This is the middle body of a fanless 1.5 kW servo motor, 124 mm long between two end shields; lengths here run from its front face. It grips a stator stack 110.1 mm across from 15 to 95 mm, keyed by a 5 mm pin on top at 55 mm, against 21.5 N m and up to 100 °C, and sheds about 110 W of winding heat into 40 °C air. Sealed spigots 6 mm long enter it, 110 mm in front and 109 mm behind, each with M5 screws at (-34.5, 50.5) from the axis, repeated every 90 degrees, and a 3 mm dowel at (27, 55). The outside stays within 120 mm square and clears M8 heads on a 145 mm circle. On top, a connector box's gasket lies 59.5 mm above the axis with four M3 screws, 29.4 mm apart round 103.5 mm; three leads rise at 106 mm. 6,000 a year.

Heat and a constant outline point to an extrusion in 6063-T6, which conducts well and brings the cooling grooves and corner notches with it. The raw bore of 107.8 mm is opened to 110 in front and 109 behind in one chucking, so both shields share an axis. The 0.5 mm step between them, at 95 mm, stops the stack. The stack is 0.1 mm larger than its bore, so the housing is heated to take it and grips on cooling. By 100 °C, though, the aluminium has outgrown the steel by the same 0.1 mm, and that grip alone is gone. So the stack goes in on a film of heat-conducting epoxy, cured at 140 °C while the housing stands 0.05 mm clear of it. The filled joint is still 0.05 mm tight at 100 °C, and at 21.5 N m the bond bears only 0.014 MPa.

The left and right sides each have eight grooves 4.5 mm wide. The two next to the middle band are only 2.5 mm deep, because the bore comes closest there; about 4 mm of wall remains. The notches begin 41 mm from the axis and clear a 13 mm screw head by nearly 4 mm. A 20-degree cone at each mouth leads the O-rings in. The box's M3 holes stop short of the bore, so they cannot leak.

The model, in build123d:

```python
"""Housing.

z runs to the rear from the housing's front face, y is up, and x points to the right as seen from behind.
A name that ends in _AT is a station: its distance behind the motor's mounting face, which lies 20 in front of the housing.
"""

from math import cos, degrees, radians, sin, tan
from build123d import *

FRAME = 120
HALF = FRAME / 2
NOTCH, NOTCH_R, EDGE_R = 41, 7, 1.5                    # the corners are notched to clear the mounting screws
HOUSING_AT = 20
PLATE_AT = 144
LEAD_IN = 0.5
RING_LEAD_IN, RING_LEAD_ANGLE = 1.5, 20                # the cone that takes a greased O-ring in
PRESS = 0.02                                           # the grip of pins and keys
BODY_SCREW = (-34.5, 50.5)                             # M5, repeated every 90 degrees
DOWEL = (27, 55)
DOWEL_DEPTH = 5.5
DOWEL_SLIP_D = 3.1                                     # in the piece that slides onto it
PITCH = {2: 0.4, 3: 0.5, 4: 0.7, 5: 0.8, 6: 1}
HOUSING_L = PLATE_AT - HOUSING_AT
RAW_BORE, FRONT_BORE, REAR_BORE = 107.8, 110, 109
GROOVE_W, GROOVE_PITCH, GROOVE_FIRST = 4.5, 6.9, 15.8
GROOVE_DEPTHS = (2.5, 4.5, 4.5, 4.5)
REBATE = 3
FLUTE_R, FLUTE_DEPTH, FLUTE_PITCH = 0.6, 0.3, 1.5      # fine flutes on the middle band of each side, and all round the corner notches
BAND_FLUTES, NOTCH_FLUTES = 16, range(-11, 10)
PIN_AT = 75
PIN_D = 5
WINDOW_AT, WINDOW_D = 126, 20                          # for the phase leads
BODY_THREAD, BODY_DRILL = 13, 16
BOX_THREAD, BOX_DRILL = 4.85, 5.6
STACK = 80
STATOR_AT = 35
POWER_AT = 123.5
BOX_GASKET_OFF = 11.5
BOX_SEAT, BOX_SEAT_Y = (66, 44, 8), HALF - 0.5         # under the gasket, milled in housing, plate and brake housing to one height over the axis
SHELL_HOLES = 29.4


def polar(r, angle):
    return r * cos(radians(angle)), r * sin(radians(angle))


def turned(point, angle):
    (x, y), (c, s) = point, polar(1, angle)
    return x * c - y * s, x * s + y * c


def four(point):
    return [turned(point, angle) for angle in (0, 90, 180, 270)]


def lean(depth, angle):
    return depth * tan(radians(angle))


def bore(d, mouth, floor, size=LEAD_IN, angle=45):
    """Radius and height along a bore with a lead-in."""
    way = 1 if floor > mouth else -1
    return [(d / 2 + lean(size, angle), mouth), (d / 2, mouth + way * size), (d / 2, floor)]


def ring_bore(d, mouth, floor):
    """A bore that slides over an O-ring."""
    return bore(d, mouth, floor, RING_LEAD_IN, RING_LEAD_ANGLE)


SHELL_SCREWS = four((SHELL_HOLES / 2, SHELL_HOLES / 2))
STATOR_STOP = STATOR_AT + STACK - HOUSING_AT
HOUSING_BORE = [*ring_bore(FRONT_BORE, 0, STATOR_STOP), (REAR_BORE / 2, STATOR_STOP), *ring_bore(REAR_BORE, HOUSING_L, STATOR_STOP)[1::-1]]


def profile(*points):
    """A closed half section through the z axis."""
    with BuildSketch(Plane.XZ) as sketch:
        Polygon(*points, align=None)
    return sketch.sketch


def within(contour):
    """The half section between a bored contour and the axis."""
    return profile(*contour, (0, contour[-1][1]), (0, contour[0][1]))


def hole(d, depth, thread=None, mouth=0.0, point=True):
    """A drilled hole from z = 0 downward; with thread, it is tapped d to that depth."""
    core = (d - PITCH[d]) / 2 if thread and thread < depth else d / 2
    with BuildPart() as tool:
        revolve(profile((0, 1), (d / 2 + mouth, 1), (d / 2 + mouth, 0), *([(d / 2, -mouth)] if mouth else []),
                        *([(d / 2, -thread), (core, -thread)] if core < d / 2 else []), (core, -depth), (0, -depth - point * lean(core, 20))), Axis.Z)
    return tool.part


def from_rear(points, z):
    return Locations(*[Pos(x, y, z) for x, y in points])


def from_front(points, z):
    return Locations(*[Pos(x, y, z) * Rot(180, 0, 0) for x, y in points])


def from_top(points, y):
    """Points are (x, z)."""
    return Locations(*[Pos(x, y, z) * Rot(-90, 0, 0) for x, z in points])


def body_outline(z=0.0, half=HALF, edge_r=EDGE_R):
    """The square with notched corners that the whole body follows."""
    with BuildSketch(Plane.XY.offset(z)) as outline:
        Rectangle(2 * half, 2 * NOTCH)
        Rectangle(2 * NOTCH, 2 * half)
        fillet([v for v in outline.vertices() if max(abs(v.X), abs(v.Y)) < NOTCH + 1], NOTCH_R)
        if edge_r:
            fillet([v for v in outline.vertices() if max(abs(v.X), abs(v.Y)) > half - 1], edge_r)
    return outline.sketch


def box_seat(station):
    """The outline of the power box's seat, on the piece that begins at that station."""
    with BuildSketch(Plane.ZX.offset(BOX_SEAT_Y)) as seat, Locations((POWER_AT + BOX_GASKET_OFF - station, 0)):
        RectangleRounded(*BOX_SEAT)
    return seat.sketch


def notch_flute(run):
    """The centre of a flute that lies so far round a corner notch from its middle, toward the top."""
    arc = min(abs(run), radians(45) * NOTCH_R)
    inner, outer = polar(NOTCH_R + FLUTE_DEPTH - FLUTE_R, 45 - degrees(arc / NOTCH_R))
    place = NOTCH + NOTCH_R - inner, NOTCH + NOTCH_R - outer + abs(run) - arc
    return place if run > 0 else place[::-1]


def housing_section():
    """The extrusion; its far side and underside repeat the near side and the top."""
    with BuildSketch() as section:
        add(body_outline(edge_r=0))
        with GridLocations(2 * NOTCH, FRAME, 2, 2):
            Rectangle(2 * REBATE, 2 * REBATE, mode=Mode.SUBTRACT)
        for k, depth in enumerate(GROOVE_DEPTHS):
            with GridLocations(FRAME, 2 * (GROOVE_FIRST + k * GROOVE_PITCH), 2, 2):
                RectangleRounded(2 * depth, GROOVE_W, 1, mode=Mode.SUBTRACT)
        with GridLocations(FRAME + 2 * (FLUTE_R - FLUTE_DEPTH), FLUTE_PITCH, 2, BAND_FLUTES):
            Circle(FLUTE_R, mode=Mode.SUBTRACT)
        flutes = [notch_flute(k * FLUTE_PITCH) for k in NOTCH_FLUTES]
        with Locations(*[(side * x, up * y) for x, y in flutes for side in (1, -1) for up in (1, -1)]):
            Circle(FLUTE_R, mode=Mode.SUBTRACT)
        Circle(RAW_BORE / 2, mode=Mode.SUBTRACT)
    return section.sketch


with BuildPart() as housing:
    extrude(housing_section(), HOUSING_L)
    revolve(within(HOUSING_BORE), Axis.Z, mode=Mode.SUBTRACT)
    for face, z in ((from_front, 0), (from_rear, HOUSING_L)):
        with face(four(BODY_SCREW), z):
            add(hole(5, BODY_DRILL, BODY_THREAD), mode=Mode.SUBTRACT)
        with face([DOWEL], z):
            add(hole(DOWEL_SLIP_D, DOWEL_DEPTH + 1), mode=Mode.SUBTRACT)
    with from_top([(0, PIN_AT - HOUSING_AT)], HALF):
        add(hole(PIN_D - PRESS, 10, mouth=LEAD_IN), mode=Mode.SUBTRACT)
    extrude(box_seat(HOUSING_AT), 1, mode=Mode.SUBTRACT)
    with from_top([(0, WINDOW_AT - HOUSING_AT)], BOX_SEAT_Y):
        add(hole(WINDOW_D, 10, mouth=LEAD_IN), mode=Mode.SUBTRACT)
    with from_top([(x, POWER_AT - HOUSING_AT + z) for x, z in SHELL_SCREWS], BOX_SEAT_Y):
        add(hole(3, BOX_DRILL, BOX_THREAD), mode=Mode.SUBTRACT)

result = housing.part
```
